Design the shank of a handle that turns a pipette carousel, carries it, and comes off by hand for cleaning. Heights are from the rotor's top face.

- Rotor: a round mouth of 35 mm. Around it stand six posts, every 60°, with openings 10 mm wide between them. Under each post's head, 2.2 mm thick, is room out to radius 19.7 mm and down to 8 mm, with a stop at the clockwise side, seen from above, that ends 5.35 mm down. At the other side the head has a lip that reaches 2.7 mm down; a lug must pass under it to reach its pocket against the stop.
- Three sprung noses on the rotor, 120° apart and each in line with a post, reach out to radius 15.6 mm at 2.5 to 5.5 mm below the top. They can bend in by 0.8 mm.
- Six holders end 0.4 mm below the top, out to radius 29 mm. They must not slide up while the handle is on.
- A knob with a 31.8 mm neck, 6 mm long, is welded on at 46.5 mm.
- 100 N upward. It stays locked at 290 N·mm, yet a hand can release it.
- 30,000 a year.

The handle must lock with a short turn and no tool, so its lower end is a bayonet plug, 34.6 mm across. Six lugs drop through the openings and turn 30° under the post heads. At 100 N each carries 16.7 N; with that at the tip, 2.2 mm out, the 5.5 × 2.5 mm section sees 6.4 MPa, little for ASA.

Cams in the plug's bore stand in to radius 14.8 mm and bend the sprung noses by 0.8 mm. The flank that holds the lock is steep and the other is easy, so the handle locks with less effort than it releases. I expect release at about 640 N·mm, to be tested.

A flange 58 mm across covers the holders' ends, so they cannot slide out. Above it a tube tapers from 38 to 36 mm, which gives it draft; its wall is 3.5 mm at the foot and 2 mm at the top. It takes the knob's neck, and a bead on its top edge melts to make the weld. Two slides in the mould form the neck between lugs and flange.

CAD program (FreeCAD, mm):

```python
"""Stem."""

import math
import FreeCAD as App
import Part
from FreeCAD import Vector

STATIONS = 6
PITCH = 360 / STATIONS
CORNER = PITCH / 2  # posts and lugs lie midway between the middles of the holders
WALL = 2
DRAFT = 0.6
DRUM_R = 29
STUD_D = 3.6
PLUG_R, PLUG_BORE, LUG_R, LUG_W, LUG_H, HEAD_T = 17.3, 15.8, 19.5, 5.5, 2.5, 2.2
POCKET, LUG_PLAY = 0.5, 0.15  # the carried stand hangs with each lug in a pocket; play as the lug passes the pocket's lip
CAM_R = 14.8
CAM_START = 3.7
CAM_END = 17
PLUG_L = HEAD_T + POCKET + LUG_PLAY + LUG_H
FLANGE_T, STEM_H, STEM_R0, STEM_R1 = 3.5, 46.5, 19, 18
BEAD_W = 0.6
BEAD_H = 0.45
TRAP_W = 1


def lean(height):
    """How far a drafted wall leans over that height."""
    return height * math.tan(math.radians(DRAFT))


def polar(r, angle):
    return Vector(r * math.cos(math.radians(angle)), r * math.sin(math.radians(angle)), 0)


def weld_bead(x, z, way=1):
    """The section of the energy director on a land whose inner edge is at x, z; it points up or down."""
    return [(x + TRAP_W / 2 + way * dx, z + way * dz) for dx, dz in ((BEAD_W / 2, 0), (0, BEAD_H), (-BEAD_W / 2, 0))]


def between_stations(shape):
    """Copies of the shape, one at each corner."""
    return [shape.rotated(Vector(0, 0, 0), Vector(0, 0, 1), CORNER + i * PITCH) for i in range(STATIONS)]


bore_r = STEM_R1 - WALL

# a steep flank that holds the lock, a land that brakes, and an easy flank to lock over
land = Part.Arc(polar(CAM_R, -CAM_END), polar(CAM_R, -(CAM_START + CAM_END) / 2), polar(CAM_R, -CAM_START))
flanks = Part.makePolygon([polar(CAM_R, -CAM_START), polar(CAM_R + 1.7, 6.2 - CAM_START),
                           polar(CAM_R + 1.7, -10.5 - CAM_END), polar(CAM_R, -CAM_END)])
cam_face = Part.Face(Part.Wire([land.toShape()] + flanks.Edges))
cam_end = cam_face.makeOffset2D(-lean(PLUG_L), join=2).translated(Vector(0, 0, -PLUG_L))
cam = Part.makeLoft([cam_face.OuterWire, cam_end.Wires[0]], True, True)

section = [(0, -PLUG_L), (STUD_D / 2, -PLUG_L), (STUD_D / 2 + 0.3, 0),  # the sprue's stud
           (PLUG_BORE, 0), (PLUG_BORE + lean(PLUG_L), -PLUG_L), (PLUG_R, -PLUG_L), (PLUG_R, 0),
           (DRUM_R, 0), (DRUM_R - 0.1, FLANGE_T), (STEM_R0, FLANGE_T), (STEM_R1, STEM_H),
           *weld_bead(bore_r, STEM_H),
           (bore_r, STEM_H), (bore_r - lean(STEM_H), FLANGE_T), (0, FLANGE_T)]
points = [Vector(x, 0, z) for x, z in section]
stem = Part.Face(Part.makePolygon(points + points[:1])).revolve(Vector(0, 0, 0), Vector(0, 0, 1), 360)
rims = [e for e in stem.Edges
        if abs(e.CenterOfMass.z - FLANGE_T) < 0.1 and isinstance(e.Curve, Part.Circle)]
stem = stem.makeFillet(0.8, rims)

# bayonet lugs
lug = Part.makeBox(6, LUG_W, LUG_H, Vector(LUG_R - 3, -LUG_W / 2, -PLUG_L))
lug_disc = Part.makeCylinder(LUG_R, LUG_H, Vector(0, 0, -PLUG_L))
lugs = [s.common(lug_disc) for s in between_stations(lug)]

result = stem.multiFuse(lugs + between_stations(cam)).removeSplitter()
Part.show(result)
```
